Should a canner's steam outlet block, this plug must leave its hole by itself by 220 kPa, yet it must stay tight at 110 kPa and 121 °C. From the lid's outer face on the hole's axis, the hole is 12 mm across through 3 mm of sheet, with free room for 10 mm above and 15 mm below. A loose pin passes through the plug, with a 2.8 mm stem, a 4.4 mm head above and a 9.5 mm disc below, 10.5 mm apart: it needs 2 to 4 mm of free travel, air must pass beside it when it is down, and its disc must seal when it is up; 100,000 plugs are needed a year.

The plug has to be its own spring, seal and release, so it is one piece of silicone, 50 Shore A, which stands the steam. It is compression moulded, and the lip strips out of the tool.

- **Hold:** a 15 mm dome outside and a 14 mm lip inside grip the sheet, with a 12.4 mm waist squeezed into the hole.
- **Release:** the lip is 0.9 mm thick and overlaps the hole by 1 mm. It should fold at about 193 kPa, a push of 0.193 × 113 mm² = 22 N. Friction and hardness move this a good deal, possibly past 220 kPa, so each batch needs trials.
- **Pin:** the plug is 7.5 mm long, which leaves 3 mm of travel. A 3.7 mm bore guides the stem for 1.5 mm, then flares to 7.5 mm so that the squeezed waist cannot pinch it.
- **Air:** a slot 6 mm long reaches past the pin's head. The disc closes on the flat underside round the flare.

CAD program (CadQuery, mm):

```python
"""Overpressure plug."""

import cadquery as cq

LID_T = 3  # the lid's sheet, which the plug grips
PLUG_D = 15
PLUG_H = 2.5
PLUG_FLAT_D = 7
PLUG_RIM = 0.6
PLUG_HOLE, PLUG_WAIST, PLUG_LIP_D, PLUG_LIP_T, BOSS_D, BOSS_H = 12, 12.4, 14, 0.9, 11, 2
PLUG_BORE, GUIDE_L, PLUG_MOUTH, AIR_SLOT = 3.7, 1.5, 7.5, (6, 1.4)
PIN_LIFT = 3
PIN_L = PLUG_H + LID_T + BOSS_H + PIN_LIFT

under, lip = -LID_T - BOSS_H, -LID_T - PLUG_LIP_T
plug = (
    cq.Workplane("XZ")
    .moveTo(PLUG_FLAT_D / 2, PLUG_H)
    .lineTo(PLUG_BORE / 2, PLUG_H)
    .lineTo(PLUG_BORE / 2, PLUG_H - GUIDE_L)
    .lineTo(PLUG_MOUTH / 2, under)
    .lineTo(BOSS_D / 2, under)
    .lineTo(PLUG_HOLE / 2, lip)
    .lineTo(PLUG_LIP_D / 2, lip)
    .lineTo(PLUG_LIP_D / 2, -LID_T)
    .lineTo(PLUG_WAIST / 2, -LID_T)
    .lineTo(PLUG_WAIST / 2, 0)
    .lineTo(PLUG_D / 2, 0)
    .lineTo(PLUG_D / 2, PLUG_RIM)
    .radiusArc((PLUG_FLAT_D / 2, PLUG_H), -PLUG_D / 2)
    .close()
    .revolve(360, (0, 0, 0), (0, 1, 0))
)

# air passes beside the pin until its disc rises
air_slot = cq.Workplane("XY").slot2D(*AIR_SLOT).extrude(PIN_L, both=True)

result = plug.cut(air_slot)
```
